Each of a circuit breaker's two terminals clamps its wire by drawing a moving part forward against a fixed copper plate. That part is wanted here, 4,000,000 a year.

Take the plate's rear face as zero, forward positive, in mm. Heights run from the screw's axis toward the case's end.

- The plate is 6.8 wide and 1.5 thick, and runs right through the part. Three grooves cross its rear face, 2.9 apart, one on the axis.
- Wire up to 25 mm² enters along the height, through a mouth from -6.5 to 0. A 4 x 1.5 comb pin must clamp too.
- An M5 screw turns in place with its tip on the plate's front. Its head starts at 13.5. Torque is 2 N m.
- The pocket is 11.5 wide and 8.9 high, and starts at -8.2.
- Behind it lies a recess back to -11.3, reached through an opening 5.4 wide at heights 3.7 to 6.0.
- With the part fully forward, at most 2 of the mouth may stay open behind it.
- The case's end face is at height 8.0.

A closed box round the plate turns the screw's push into a pull on the wire. It is stamped from 1.5 mm DC01, folded, tapped, carbonitrided for the thread's sake and zinc plated.

- **Inside:** 8.2 mm wide and 8.1 mm deep. That is 6.5 mm for the wire, 1.5 mm for the plate and 0.1 mm of play.
- **Lap:** the front wall is double and the thread runs through both layers. That gives 3 / 0.8 = 3.75 pitches where one layer gives 1.9, and the screw keeps the fold shut.
- **Load:** 2 N m on M5 pulls with about 2 / (0.2 x 0.005) = 2,000 N. How the clamping wall bears it is to be tested.
- **Tongue:** 4.8 mm wide, it reaches 4.6 mm behind the clamping face. With the cage fully forward, 6.5 - 4.6 = 1.9 mm of the mouth stays open. It starts from a 0.8 mm step in the edge and so lies 2.2 mm inside the case's end.
- **Grooves:** two, set midway between the plate's three.

CAD program (OpenSCAD, mm):

```openscad
// Cage. A folded box with a tongue at its outer edge; the screw runs through both layers of its lap.
// X runs forward from the clamping face, which meets the plate's rear face with the cage fully forward and stands 6.5 behind it with the cage fully back. Z is the height from the screw's axis.

$fn = 96;
eps = 0.01;

PLATE_T = 1.5;
OPENING = 6.5;
CAGE_T = 1.5;
CAGE_R = 0.8;
CAGE_H = 8.5;
CAGE_IN = 8.2;
CAGE_DEPTH = OPENING + PLATE_T + 0.1;
TONGUE_L = 4.6;  // the cage's tongue shuts the mouth behind it to a slit of 1.9 at most
TONGUE_W = 4.8;
TONGUE_ROOT = CAGE_H / 2 - 0.8;  // it starts from a step in the edge, and so lies 2.2 deep, out of a finger's reach
TONGUE_RELIEF = 1;
GROOVE = [3.5, 0.6, 0.2];
CAGE_GROOVES = [-1.45, 1.45];
CAGE_SIDE = (CAGE_IN + CAGE_T) / 2;
CAGE_LAP = [CAGE_DEPTH + CAGE_T / 2, CAGE_DEPTH + 1.5 * CAGE_T + 0.02];
LAP_END = 3.2;
CAGE = [
    [CAGE_LAP[0], LAP_END],
    [CAGE_LAP[0], -CAGE_SIDE],
    [-CAGE_T / 2, -CAGE_SIDE],
    [-CAGE_T / 2, CAGE_SIDE],
    [CAGE_LAP[1], CAGE_SIDE],
    [CAGE_LAP[1], -CAGE_SIDE + 0.6]
];
SCREW_D = 5;

// Direction of the path's leg i, and the normal to its left.
function heading(path, i) = (path[i + 1] - path[i]) / norm(path[i + 1] - path[i]);
function left(v) = [-v[1], v[0]];

// Line at a distance to the left of a path with right-angled bends; radius is that of the path itself.
function beside(path, radius, distance) = let (last = len(path) - 1) [
    path[0] + distance * left(heading(path, 0)),
    for (i = [1 : last - 1])
        let (
            a = heading(path, i - 1),
            b = heading(path, i),
            centre = path[i] + radius * (b - a),
            r = radius - distance * cross(a, b)
        )
        for (t = [0 : 360 / $fn : 90]) centre + r * (a * sin(t) - b * cos(t)),
    path[last] + distance * left(heading(path, last - 1))
];

// Strip of one width, bent along its middle line.
module strip(path, thickness, width, radius) {
    one = beside(path, radius + thickness / 2, thickness / 2);
    other = beside(path, radius + thickness / 2, -thickness / 2);
    linear_extrude(width, center = true)
        polygon(concat(one, [for (i = [len(other) - 1 : -1 : 0]) other[i]]));
}

module cage() {
    top = TONGUE_ROOT + CAGE_R + CAGE_T / 2;
    difference() {
        union() {
            difference() {
                strip(CAGE, CAGE_T, CAGE_H, CAGE_R);
                translate([-CAGE_H, -CAGE_H, TONGUE_ROOT])
                    cube([CAGE_H + CAGE_R + TONGUE_RELIEF, 2 * CAGE_H, CAGE_H / 2 - TONGUE_ROOT + eps]);
            }
            rotate([90, 0, 0])
                strip([[-CAGE_T / 2, 0], [-CAGE_T / 2, top], [-TONGUE_L, top]], CAGE_T, TONGUE_W, CAGE_R);
        }
        for (z = CAGE_GROOVES)
            translate([0, 0, z])
                cube([2 * GROOVE[2], GROOVE[0], GROOVE[1]], center = true);
        translate([CAGE_DEPTH + CAGE_T, 0, 0])
            rotate([0, 90, 0])
                cylinder(d = SCREW_D, h = 4 * CAGE_T, center = true);
    }
}

cage();
```
